The solar panel on our rover is made of modules with a twin-wall polycarbonate backing, open at the edges. Water and dirt must not get in. This part covers the panel's front edge, and another covers the rear: four a year.

The edge to be covered is 1,068 mm long and 8 mm thick, and two modules share it with a 4 mm gap between them. The solar cells start 35 mm in from the edge and may not be shaded. At both corners the part meets the cover of the panel's long side, which is 10.8 mm high, measures 22 mm from its back to its inner edge, and stands 1.2 mm outside the modules. The corners should close without a gap or a step.

The panel warms by some 40 °C in the sun. Nothing pulls on the part but wind and a careless hand.

The cover has to grow with the panel. An aluminium strip would lag behind polycarbonate by (65 - 23) × 10⁻⁶ × 1,070 × 40 = 1.8 mm and tear at its bond. So I use polycarbonate as well, as an edge channel that is glued on with sealant.

Its wall is 1.2 mm and its slot 8.4 mm, which leaves 0.4 mm for the sealant round the 8 mm edge. That makes it 10.8 mm high, level with the covers at the sides. It reaches 22 mm in from its back, so it covers 20.8 mm of the module and stays 14 mm away from the cells.

The channel is stock, sawn to 1,070.4 mm over its back. Both ends are mitred at 45°, so that equal sections meet at the corner without a step, and no end of the channel stays open to the rain.

The model, in CadQuery:

```python
"""End trim."""

import cadquery as cq

MODULE_W = 532
MODULE_T = 8
MODULE_GAP = 4
TRIM_W, TRIM_WALL = 22, 1.2
PANEL_W = 2 * (MODULE_W + TRIM_WALL) + MODULE_GAP


def channel_section(w, h, wall):
    """Its back lies on y = 0, its flanges point to -y."""
    return (
        cq.Sketch()
        .push([(0, -h / 2)])
        .rect(w, h)
        .reset()
        .push([(0, -h / 2 - wall)])
        .rect(w - 2 * wall, h, mode="s")
        .reset()
    )


TRIM_H = MODULE_T + 2 * TRIM_WALL + 0.4  # with room for the sealant


def trim(length):
    """A channel along x with its back on y = 0, mitred at both ends. It is of the modules' plastic, and grows with them."""
    mitre = (
        cq.Workplane("XY")
        .polyline([
            (-length / 2, 0),
            (TRIM_W - length / 2, -TRIM_W),
            (length / 2 - TRIM_W, -TRIM_W),
            (length / 2, 0),
        ])
        .close()
        .extrude(TRIM_H, both=True)
    )
    return (
        cq.Workplane(cq.Plane(origin=(-length / 2, 0, 0), xDir=(0, 0, -1), normal=(1, 0, 0)))
        .placeSketch(channel_section(TRIM_H, TRIM_W, TRIM_WALL))
        .extrude(length)
        .intersect(mitre)
    )


result = trim(PANEL_W)
```
